- Outer shell of a solenoid coil: it carries the magnetic flux round the winding and protects it. 6,000 a year, two per valve.
- Datum: coil axis, z 0 at the valve's end face.
- A tube of 23 passes right through. A nut with an O-ring clamps the shell at z 50.
- A 3 thick steel washer closes the open end and must itself bear on the valve at z 0. Its disc is 41.08 across. Three ears, 6 wide, reach radius 22.2 at both sides and the bottom.
- Inside: a bobbin 38.5 across, up to z 47.8, with resin round it.
- At the top, a terminal board 23 wide and a socket insert come out, up to z 22.3. An earth contact is welded on top between z 24.2 and 28.9.
- The armature has about 200 mm² of iron to feed. It pushes against a spring of up to 27 N.
- The valve body lies 24 below the axis.

A thin cup with an even wall is a deep-drawing job, in soft steel DC01, which also conducts flux well. It is nickel plated.

I make the wall 2 mm and the outside 45 mm. That leaves 1.5 mm above the valve body and 1.25 mm round the bobbin for resin. The wall's section is π x 43 x 2 = 270 mm². The opening for the terminals takes 51 mm² of it, so 219 mm² remains, still more than the armature needs.

The closed end is the narrow place. Round the tube's hole it has only π x 23.2 x 2 = 146 mm², 27% less than the armature, so it saturates first. At 1.6 T it passes 0.234 mWb, which makes 1.17 T in the armature's 200 mm². The pull is then 1.17² x 0.0002 / (2 x 1.257e-6) = 109 N. That is four times the spring's 27 N and leaves room for stray flux and for the oil's forces on the spool, so the end can stay 2 mm thick.

The opening is 24 mm wide and ends at z 24, which leaves sound metal under the earth contact's weld. The closed end has a 23.2 mm hole for the tube and a 3 mm outer radius.

Three notches in the rim are 5.92 mm wide, so the washer's ears press in. They also tie the rim together where the opening has cut it. The rim stands back 0.2 mm, so that the washer touches the valve first.

CAD program (CadQuery, mm):

```python
"""Coil can."""

import cadquery as cq

COIL_D, COIL_L, COIL_BORE, CAN_T, CAN_R = 45, 50, 23.2, 2, 3
SLOT_W = 24
SLOT_L = 24
YOKE_T = 3
EAR_W = 6
TIGHT = 0.08
CAN_RIM = 0.2  # stands back, so that the yoke washer bears on the valve


def rod(d, z0, z1):
    return cq.Workplane("XY", origin=(0, 0, z0)).circle(d / 2).extrude(z1 - z0)


def ears(width):
    """Three ears seat the yoke washer in notches of the can's rim, and tie the slit rim against spreading."""
    across = cq.Workplane("XY").rect(2 * COIL_D, width).extrude(YOKE_T)
    back = cq.Workplane("XY").center(0, -COIL_D / 2).rect(width, COIL_D).extrude(YOKE_T)
    return across.union(back)


slot = (
    cq.Workplane("XZ")
    .rect(SLOT_W, 2 * SLOT_L)
    .extrude(-COIL_D)
    .edges("|Y")
    .fillet(2)
)

can = (
    rod(COIL_D, CAN_RIM, COIL_L)
    .faces(">Z")
    .edges()
    .fillet(CAN_R)
    .faces("<Z")
    .shell(-CAN_T)
    .cut(rod(COIL_BORE, 0, COIL_L))
    .cut(slot)
    .cut(ears(EAR_W - TIGHT))
)

result = can
```
